- End plate of a swinging frame in a switch: two plates joined by two 8 mm steel rods. One rod moves the contacts, the other an interlock.
- Datum: the pivot, a fixed 10 mm pin. With the frame at mid-swing, the rods lie at (-26, 0) and (7.5, 20.7) mm.
- Swing: 30 degrees each way, ended both times by a fixed 10 mm pin at (-17.2, 25.9), which the lower plate must meet.
- Height: the lower plate runs 0.3 mm above a steel floor; other levers pass 4 mm above that floor.
- Worst load: 215 N across the first rod, nearly all on one plate, when contacts weld and the handle is forced.
- The frame is plated after joining.
- Two in each switch, so 6,000 a year.

Two rods at different angles about one pivot make a bell crank. A flat plate serves at either end of the frame, so one laser-cut blank does for both.

Height sets the thickness: 3 mm plus the 0.3 mm gap leaves 0.7 mm under the passing levers. S235 welds well to the rods, which sit in 8.2 mm holes for plug welds.

Both arms are 18 mm wide with round ends of 9 mm radius about the rods. That radius also does the stopping: the fixed pin's centre is 14 mm from one rod at each end of the swing, which is 9 mm of arm plus 5 mm of pin. No separate stop faces are needed.

The hub has a 10 mm radius round a 10.2 mm hole. 215 N at 26 mm gives 5.6 N·m there, and 5,600 / 173 = 32 MPa, far below yield.

CAD program (OpenSCAD, mm):

```openscad
// End plate of the swinging frame. A bell crank: one rod moves the contacts, the other the interlock.

$fn = 96;

PLAY = 0.2;
HEAD_ARM = 26;
TAIL_ARM = 22;
TAIL_ANGLE = 70;
ROD_D = 8;
CHEEK_R = 9;
CHEEK_T = 3;
PIN_D = 10;

rods = [[HEAD_ARM, 180], [TAIL_ARM, TAIL_ANGLE]];  // [length, angle]

module arm(length) {
    hull() {
        circle(r = CHEEK_R);
        translate([length, 0]) circle(r = CHEEK_R);
    }
}

module cheek() {
    linear_extrude(height = CHEEK_T)
        difference() {
            union() {
                circle(r = PIN_D);
                for (rod = rods)
                    rotate(rod[1]) arm(rod[0]);
            }
            circle(d = PIN_D + PLAY);
            for (rod = rods)
                rotate(rod[1]) translate([rod[0], 0]) circle(d = ROD_D + PLAY);
        }
}

cheek();
```
